This frame carries a 2 kg telescope, 71 mm wide, swinging fully round at 91 mm radius. Origin: centre of the foot plane; x across, z up, mm.
- Tilting axis: z 171. Bearing cells, 44 across, enter from outside; flanges 58 across seat at x ±48, three M3 on a 51 circle, one on top.
- Deck: pads x 63–88; M4 (±76,±16), 3 mm dowels (±76,0).
- Turning unit below: 122 wide, 65 high; leads pass into both sides.
- Handle: M4 bolts (±56,0) from inside, top z 225.
- Right, (y,z) from axis: drive pivot M4 (-36.7,13.5), pin (-25,-30.6), both x 54.4; pin (20.8,-33), x 48.5. Board M3: (±16,-151) x 78, (±16,-88) x 54.
- Left: M3 sensor pillars (±17.6,43.6), (0,-47), x -46.5. They carry a ring 86 across, centred on the axis.
- Side lids, x ±88, M3: (±29.6,8), (±28,117), (±30.5,218).
- Plates, y ±34, M3: (±73,9), (±73,52).

Lift 280 N; drive 0.85 N m; outdoors; 2,500 yearly.

At 2,500 a year this hollow shape suits die casting in A380. Both uprights open outward, so one slide forms each pocket with all its bosses, and the lids close them. The bearing bores are cut in one set-up, because the telescope's pointing depends on their being in line.

The gap between the uprights is 75.2 mm at its narrowest, 2.1 a side round the telescope. Its floor lies 95 mm below the axis, 4 clear of the swing. Under that floor an arch 126 mm wide and 68 high spans the turning unit, leaving a bridge 8 mm thick in the middle. Windows of about 23 × 9 mm let the leads through. The sides are 68 mm deep at the waist and swell to about 99 at the axis, to make room for the sensor's ring on the left and the drive's pivot on the right. Each handle bolt gets a milled flat for its head, since the cast roof slopes with the slide's draft of 1.5°.

The part in build123d (millimetres):

```python
"""Yoke. Here z counts from 48 below the foot plane: the feet stand at z 48, and the tilting axis lies at z 219."""

import math
from collections import namedtuple
from functools import cache
from build123d import *

DRAFT_IN, DRAFT_OUT = 1.5, 1
DRILL_POINT = 140
PITCH = {1.6: 0.35, 2: 0.4, 2.5: 0.45, 3: 0.5, 4: 0.7, 6: 1, 12: 0.75}
CLEAR = {1.6: 1.8, 2: 2.4, 2.5: 2.9, 3: 3.4, 4: 4.5, 6: 6.6}
RIGHT, FRONT = Plane.YZ, Plane.XZ
LEFT = Plane((0, 0, 0), (0, -1, 0), (-1, 0, 0))
BACK = Plane((0, 0, 0), (-1, 0, 0), (0, 1, 0))
UP, DOWN = Plane.XY, Plane((0, 0, 0), (1, 0, 0), (0, 0, -1))
ON = (Align.CENTER, Align.CENTER, Align.MIN)
Holes = namedtuple("Holes", "plane spots d depth kind through", defaults=("drill", False))


def polar(radius, *angles):
    return [(radius * math.cos(math.radians(a)), radius * math.sin(math.radians(a))) for a in angles]


def circle_of(count, diameter, start=0):
    return polar(diameter / 2, *(start + 360 * k / count for k in range(count)))


def pairs(*spots):
    return [(side * x, y) for x, y in spots for side in (1, -1)]


def slope(degrees):
    return math.tan(math.radians(degrees))


SEAT_Z = 14
YOKE_Z = 48
FOOT_SPOTS, DOWEL_SPOTS = pairs((76, 16), (76, -16)), pairs((76, 0))
NUT_T = 7
COLLAR_L = 6
MODULE = 0.5
TEETH = 100
PIVOT_FLANGE = (9.2, 0.6)
PIVOT_SPACER = (5.05, 6.5, 0.5)
BRACKET_Z = -5.5
POST_Z = -12.5
PIVOT_Z = BRACKET_Z - PIVOT_FLANGE[1] - PIVOT_SPACER[2]
PIVOT = (-30, -MODULE * TEETH / 2)  # on the pitch line, so that the worm's thrust can't lever it out of mesh
STOP_PIN = (14, -37)
POST_PIN = (39, 1.5)
PIN_D = 3
STOP_DEPTH = 7
DRIVE_LEAN = 30
RING_Z = 3
RING_LUGS = polar(47, 68, 112, 270)
YOKE_PILLAR = 24
SHIM = (3.2, 6, 1)  # washer between each sensor pillar and the sensor's ring: bore, outside, thickness
AXIS_Z = SEAT_Z + 205
YOKE_X, YOKE_TOP, YOKE_WALL, GAP_X, POCKET_X, FLOOR_Z = 88, 273, 3.3, 37.6, 41.5, 124
WAIST, WAIST_Z, SHOULDER, CROWN, CROWN_Z = 34, 175, 50.5, 35, 271
ARCH_X, ARCH_SPRING, ARCH_Z, FOOT_T = 63, 96, 116, 6
WINDOW_Z, WINDOW = 106, (24, 10)  # cable way through the arch
COVER_SPOTS = pairs((29.6, 56), (28, 165), (30.5, 266))
PANEL_SPOTS = pairs((73, 57), (73, 100))
CELL_D = 44
CELL_X = 48
CELL_SPOTS = circle_of(3, 51, 90)
BEARING, BEARING_X, SPACER_L = (25, 37, 7), 45, 3  # 6805-2RS of class P4, whose seals close the uprights
CLUTCH_X = BEARING_X + BEARING[2] + SPACER_L + COLLAR_L
SENSOR_X = CLUTCH_X + NUT_T + 0.5
SERVO_X, SERVO_LOW, SERVO_HIGH = 78, pairs((16, 68)), pairs((16, 131))
ELEVATION_DRIVE = Plane((CLUTCH_X, 0, AXIS_Z), (0, *polar(1, DRIVE_LEAN - 90)[0]), (1, 0, 0))
ELEVATION_SENSOR = Plane((-SENSOR_X, 0, AXIS_Z), LEFT.x_dir, LEFT.z_dir)
CELL_PLANES = [Plane((0, 0, AXIS_Z), side.x_dir, side.z_dir) for side in (RIGHT, LEFT)]
BOLT_X = 56
SERVO = RIGHT.offset(SERVO_X)


def turn_at(points, k):
    a, b, c = (Vector(*points[(k + step) % len(points)][:2]) for step in (-1, 0, 1))
    return (b - a).normalized(), (c - b).normalized()


def outline(points):
    """A face through corners (x, y) or (x, y, radius), given counterclockwise."""
    corners = []
    for k, (x, y, *radius) in enumerate(points):
        at, (into, out) = Vector(x, y), turn_at(points, k)
        half = math.radians(into.get_angle(out)) / 2
        reach, bulge = (radius[0] * math.tan(half), radius[0] / math.cos(half) - radius[0]) if radius else (0, 0)
        corners.append((at - into * reach, at + (out - into).normalized() * bulge if reach else at, at + out * reach))
    edges = []
    for (start, middle, end), following in zip(corners, corners[1:] + corners[:1]):
        edges += [Edge.make_three_point_arc(start, middle, end)] if start != end else []
        edges += [Edge.make_line(end, following[0])] if end != following[0] else []
    return Face(Wire(edges))


def inset(points, by):
    """The same corners, moved inward."""
    moved = []
    for k, (x, y, *radius) in enumerate(points):
        into, out = turn_at(points, k)
        shift = Vector(-into.Y - out.Y, into.X + out.X) * (by / (1 + into.dot(out)))
        moved.append((x + shift.X, y + shift.Y, *(max(r - math.copysign(1, into.cross(out).Z) * by, 0.5) for r in radius)))
    return moved


def mirrored(half):
    """A whole outline from its right half, given from the bottom up."""
    return [*half, *((-x, *rest) for x, *rest in reversed(half) if x)]


def frame(x0, x1, y0, y1, *radius):
    return [(x0, y0, *radius), (x1, y0, *radius), (x1, y1, *radius), (x0, y1, *radius)]


def pad(at, size, *radius):
    return frame(at[0] - size[0] / 2, at[0] + size[0] / 2, at[1] - size[1] / 2, at[1] + size[1] / 2, *radius)


def prism(plane, points, start, end, draft=0, mode=Mode.ADD):
    """An outline drawn from one height to another, narrowing by its draft."""
    face, way = plane.offset(start) * outline(points), plane.z_dir * math.copysign(1, end - start)
    if not draft:
        return extrude(face, abs(end - start), dir=way, mode=mode)
    return blend(plane, (start, points), (end, inset(points, abs(end - start) * slope(draft))), mode=mode)


def blend(plane, *levels, mode=Mode.ADD):
    """A ruled loft through (height, outline) levels."""
    return loft([plane.offset(z) * outline(points) for z, points in levels], ruled=True, mode=mode)


def bosses(plane, spots, d, start, end, draft=DRAFT_IN, mode=Mode.ADD):
    """Round bosses or pins, d across where they start, narrowing by their draft."""
    with Locations(plane.offset(start)), Locations(*(Pos(spot) * Rot(0 if end > start else 180, 0, 0) for spot in spots)):
        if draft:
            Cone(d / 2, d / 2 - abs(end - start) * slope(draft), abs(end - start), align=ON, mode=mode)
        else:
            Cylinder(d / 2, abs(end - start), align=ON, mode=mode)


def core_size(holes):
    """Diameter and full depth of the drill that goes first."""
    if holes.kind == "tap":
        return holes.d - PITCH[holes.d], holes.depth + (0 if holes.through else 3 * PITCH[holes.d])
    if holes.kind == "ream":
        return holes.d - (0.1 if holes.d < 5 else 0.2), holes.depth + (0 if holes.through else 1)
    return holes.d, holes.depth


def drill(*sets):
    """Drilled, tapped and reamed holes; blind ones end in the drill's point."""
    for holes in sets:
        d, depth = core_size(holes)
        tip = [] if holes.through else [(d / 2, -depth), (0, -depth - d / 2 / slope(DRILL_POINT / 2))]
        step = [(0, -depth)] if holes.through else [(d / 2, -holes.depth)] if depth > holes.depth else []
        corners = dict.fromkeys([(0, 0.01), (holes.d / 2, 0.01), (holes.d / 2, -holes.depth), *step, *tip])
        with Locations(holes.plane), Locations(*holes.spots):
            add(Solid.revolve(FRONT * outline(list(corners)), 360, Axis.Z), mode=Mode.SUBTRACT)


def drive_pads(drive):
    """Plane, spots and diameter of the bosses that carry a drive."""
    return [(drive.offset(PIVOT_Z), [PIVOT], 9), (drive.offset(PIVOT_Z), [STOP_PIN], 7), (drive.offset(POST_Z), [POST_PIN], 7)]


def drive_holes(drive):
    return [Holes(drive.offset(PIVOT_Z), [PIVOT], 4, 8, "tap"), Holes(drive.offset(PIVOT_Z), [STOP_PIN], PIN_D, STOP_DEPTH, "ream"), Holes(drive.offset(POST_Z), [POST_PIN], PIN_D, 5, "ream")]


def cast_pads(pads, floor, stock):
    """Bosses that rise from the floor, a plane, to their machined tops."""
    for plane, spots, d in pads:
        high = floor.to_local_coords(plane.origin).Z
        bosses(plane, spots, d + 2 * high * slope(DRAFT_IN), -high, stock)


UPRIGHT = [(WAIST, WAIST_Z, 20), (SHOULDER, AXIS_Z, 20), (CROWN, CROWN_Z, 5)]
POCKET = mirrored([(26, YOKE_Z + FOOT_T, 2), (26, 60.3, 2.2), (30.7, 60.8, 2), (30.7, 95, 2), (27, 96.5, 1.5), (27, 103.5, 1.5), (30.7, 105, 2), (30.7, 161.2, 2), (24.5, 161.5, 3.2), (24.5, 168.5, 3.2),
                   (30.7, 168.8, 2), (30.7, 175.6, 9), (47, AXIS_Z, 17), (34, 262.7, 2.2), (27.2, 262.7, 2.5), (27.2, 268.9, 2.2), (20, YOKE_TOP - YOKE_WALL, 20)])
BOLT_SEAT_Z, BOLT_SEAT_X, BOLT_SEAT = 269.4, 50, (18, 10)
YOKE_PILLARS = ELEVATION_SENSOR.offset(RING_Z - SHIM[2] - YOKE_PILLAR)
SERVO_PILLARS = SERVO.offset(-YOKE_PILLAR)
YOKE_PADS = {1: [*drive_pads(ELEVATION_DRIVE), (SERVO_PILLARS, SERVO_HIGH, 7), (SERVO, SERVO_LOW, 6.5)], -1: [(YOKE_PILLARS, RING_LUGS, 7)]}
YOKE_SIDE_HOLES = {side: [Holes(plane.offset(CELL_X), CELL_SPOTS, 3, 6.8, "tap"), Holes(face.offset(YOKE_X), COVER_SPOTS, 3, 7, "tap")]
                   for side, plane, face in zip((1, -1), CELL_PLANES, (RIGHT, LEFT))}
YOKE_SIDE_HOLES[1] += [*drive_holes(ELEVATION_DRIVE), Holes(SERVO_PILLARS, SERVO_HIGH, 3, 7, "tap"), Holes(SERVO, SERVO_LOW, 3, 7, "tap")]
YOKE_SIDE_HOLES[-1] += [Holes(YOKE_PILLARS, RING_LUGS, 3, 5.8, "tap")]
YOKE_FOOT_HOLES = [Holes(DOWN.offset(-YOKE_Z), FOOT_SPOTS, 4, FOOT_T + 1, "tap", True), Holes(DOWN.offset(-YOKE_Z), DOWEL_SPOTS, PIN_D + 0.02, FOOT_T + 1, "ream", True)]
YOKE_TOP_HOLES = Holes(UP.offset(YOKE_TOP), pairs((BOLT_X, 0)), CLEAR[4], YOKE_WALL + 1, through=True)
YOKE_FACE_HOLES = [Holes(face.offset(WAIST), PANEL_SPOTS, 3, 9, "tap", True) for face in (FRONT, BACK)]


def arch(grow=0):
    return inset(mirrored([(ARCH_X, 30), (ARCH_X, ARCH_SPRING, 22), (40, ARCH_Z, 22)]), -grow)


@cache
def yoke_skin():
    """The yoke's outside as cast, drafted to the front and to the back."""
    gap = lambda y: mirrored([(GAP_X + y * slope(DRAFT_OUT), FLOOR_Z - y * slope(2.5), 6), (GAP_X + y * slope(DRAFT_OUT), 290)])
    with BuildPart() as skin:
        prism(RIGHT, mirrored([(0, YOKE_Z - 1), (WAIST, YOKE_Z - 0.4), *UPRIGHT, (20, YOKE_TOP + 0.4, 30), (0, YOKE_TOP + 0.8)]), -YOKE_X, YOKE_X)
        blend(FRONT, (-60, gap(60)), (0, gap(0)), (60, gap(60)), mode=Mode.SUBTRACT)
        fillet([e for e in skin.edges() if max(abs(v.X) for v in e.vertices()) < POCKET_X and (abs(e.center().Y) > 30 or e.center().Z > 260)
                and abs(e.center().Y) > 1 and e.center().Z > FLOOR_Z - 5], 3.5)
        blend(FRONT, (-60, arch(60 * slope(DRAFT_IN))), (0, arch()), (60, arch(60 * slope(DRAFT_IN))), mode=Mode.SUBTRACT)
    return skin.part


@cache
def yoke_pocket():
    """The room inside the right upright."""
    with BuildPart() as pocket:
        prism(RIGHT, POCKET, YOKE_X, POCKET_X, DRAFT_IN)
        prism(FRONT, arch(4), -60, 60, mode=Mode.SUBTRACT)
    return pocket.part


def yoke_passages(face, plane, stock, mode=Mode.SUBTRACT):
    """The bore for a bearing cell, and the cables' window."""
    bosses(plane, [(0, 0)], CELL_D - stock, CELL_X + 1, GAP_X - 1, DRAFT_IN if stock else 0, mode)
    prism(face, pad((0, WINDOW_Z), WINDOW, 4), ARCH_X + 5, POCKET_X, DRAFT_IN, mode)


def yoke_body(stock=0):
    with BuildPart() as yoke:
        add(yoke_skin())
        for side, face, plane in zip((1, -1), (RIGHT, LEFT), CELL_PLANES):
            with Locations(Rot(0, 0, 90 - 90 * side)):
                add(yoke_pocket(), mode=Mode.SUBTRACT)
            floor = face.offset(POCKET_X - 1)
            cast_pads([(plane.offset(CELL_X), [(0, 0)], CELL_D + 8), (plane.offset(CELL_X), CELL_SPOTS, 7), *YOKE_PADS[side][:4]], floor, stock)
            cast_pads(YOKE_PADS[side][4:], face.offset(ARCH_X + 2), stock)
            if side > 0:  # ties the pivot's boss to the wall
                prism(ELEVATION_DRIVE, pad((PIVOT[0] - 4, PIVOT[1] - 2.5), (6, 6), 1), POCKET_X - CLUTCH_X - 1, PIVOT_Z - 1, DRAFT_IN)
            yoke_passages(face, plane, stock)
            if not stock:  # a flat for the handle bolt's head
                prism(face, pad((0, BOLT_SEAT_Z - BOLT_SEAT[1] / 2), BOLT_SEAT, BOLT_SEAT[1] / 2), BOLT_SEAT_X, YOKE_X, mode=Mode.SUBTRACT)
        if not stock:
            prism(UP, pad((0, 0), (200, 200)), YOKE_Z, YOKE_TOP, mode=Mode.INTERSECT)
    return yoke.part


with BuildPart() as yoke:
    add(yoke_body())
    drill(*YOKE_SIDE_HOLES[1], *YOKE_SIDE_HOLES[-1], *YOKE_FOOT_HOLES, YOKE_TOP_HOLES, *YOKE_FACE_HOLES)

result = yoke.part
```
